- An idler in a toy's right wheel drive. It turns the wheel's sense round when a swinging pinion engages it; otherwise the axle gear spins it idly.
- Positions are in mm out from the toy's centre plane, along its pin.
- Pin: 2.2 from 15.8 to the case wall at 17.8; head 3.0, from 15.4 to 15.8.
- Axle gear: acetal, 22 teeth, axis 6.63 away, from 15.4 to 17.6.
- Swinging pinion: nylon, 11 teeth, profile shift 0.3, axis 5.04 away when engaged, about 70° round from the axle gear. A larger gear on it sweeps past at up to 15.1, or 15.2 with its end play taken up.
- All teeth: module 0.3, 20°, addendum 1.08 modules.
- 256 rpm; 7.1 N on a tooth if the wheel is held.
- Case room: 7.6 round. Silicone grease, indoors.
- Yearly need: 200,000.

An idler leaves the ratio alone, so its tooth count comes from the distances. With 22 teeth the two meshes need 6.60 and 5.04 mm; the extra 0.03 mm at the axle gear is clearance.

The gear is 2.2 mm wide, the full width of the axle gear, and lies 0.3 mm from the larger gear that sweeps past; with the end play of both taken up, 0.1 mm is left. The pin's head has to lie inside that width, so the inner face has a sink 3.2 mm across and 0.5 mm deep. Head and case wall hold the gear with 0.2 mm of end play. A hub 0.1 mm high takes the thrust at the wall and keeps the teeth off it.

The bore is 2.26 mm, and bears over 1.5 mm beyond its lead-in. Two tooth forces of 7.6 N at most give 15.2 / (2.2 × 1.5) = 4.6 MPa, which moulded acetal carries at this speed. Against the axle gear it runs acetal on acetal, so it needs the grease. The gate lies in a dimple beside the hub.

CAD program (CadQuery, mm):

```python
"""Auxiliary gear. The head of its pin lies in its inner face, and keeps it in the case.

That face is z = 0, 15.4 out from the toy's centre plane, and +z points outward."""

import math
import cadquery as cq

LEAD, LEAD_ANGLE = 0.3, 30  # lead-in of bores and point of pins
DIMPLE_D, DIMPLE_DEPTH = 1.2, 0.35  # sinks the stub of a gate under a face that runs
MODULE, BACKLASH, LONG_ADDENDUM = 0.3, 0.06, 1.08
AUXILIARY_TEETH = 22
RUN = 0.06  # over the diameter of a pin or shaft; with all of it taken up, the last mesh keeps a contact ratio of 1.2, and of 1.05 on the swing arm
AUXILIARY_PIN_D, AUXILIARY_HEAD_D, AUXILIARY_SINK = 2.2, 3, 0.5
AXLE_GEAR_IN = 15.4
GEARS_OUT = 17.6
THRUST = 0.1  # a hub this high keeps the teeth off their neighbour
GATE_R = 2.1


def slope(angle):
    return math.tan(math.radians(angle))


def polar(radius, angle):
    return radius * math.cos(math.radians(angle)), radius * math.sin(math.radians(angle))


def toothed(teeth):
    """An outline with involute teeth of 20 degrees, the first on +X."""
    pitch, pressure = MODULE * teeth / 2, math.radians(20)
    # The last stage has long teeth, which stay in mesh as its bearings give.
    tip = pitch + LONG_ADDENDUM * MODULE
    base, root = pitch * math.cos(pressure), tip - (2 * LONG_ADDENDUM + 0.25) * MODULE
    at_pitch = (MODULE * math.pi / 2 - BACKLASH) / (2 * pitch)

    def involute(angle):
        return math.tan(angle) - angle

    def half(r):
        # Under the base circle the flanks run parallel, which keeps the root full.
        angle = at_pitch + involute(pressure) - involute(math.acos(min(base / r, 1)))
        return math.degrees(angle) * max(base / r, 1)

    def point(r, way, k):
        return polar(r, 360 * k / teeth + way * half(r))

    middle = (base + tip) / 2
    profile = cq.Workplane("XY").moveTo(*point(root, 1, -1))
    for k in range(teeth):
        profile = (
            profile.lineTo(*point(root, -1, k))
            .lineTo(*point(base, -1, k))
            .threePointArc(point(middle, -1, k), point(tip, -1, k))
            .lineTo(*point(tip, 1, k))
            .threePointArc(point(middle, 1, k), point(base, 1, k))
            .lineTo(*point(root, 1, k))
        )
    return profile.close()


width = GEARS_OUT - AXLE_GEAR_IN
hub = cq.Workplane("XY", origin=(0, 0, width)).circle((AUXILIARY_PIN_D + 0.7) / 2).extrude(THRUST)

# The sink of the pin's head, and the bore with its lead-in
head_r, bore_r = (AUXILIARY_HEAD_D + 0.2) / 2, (AUXILIARY_PIN_D + RUN) / 2
bore = (
    cq.Workplane("XZ")
    .polyline([
        (0, -1),
        (head_r + (AUXILIARY_SINK + 1) * slope(2), -1),
        (head_r, AUXILIARY_SINK),
        (bore_r + LEAD * slope(LEAD_ANGLE), AUXILIARY_SINK),
        (bore_r, AUXILIARY_SINK + LEAD),
        (bore_r, 9),
        (0, 9),
    ])
    .close()
    .revolve(360, (0, 0), (0, 1))
)

# The hollow for a gate
dimple = (
    cq.Workplane("XY", origin=(GATE_R, 0, width - DIMPLE_DEPTH))
    .circle((DIMPLE_D - 0.2) / 2)
    .extrude(DIMPLE_DEPTH + 0.02, taper=-15)
)

result = toothed(AUXILIARY_TEETH).extrude(width).union(hub).cut(bore).cut(dimple)
```
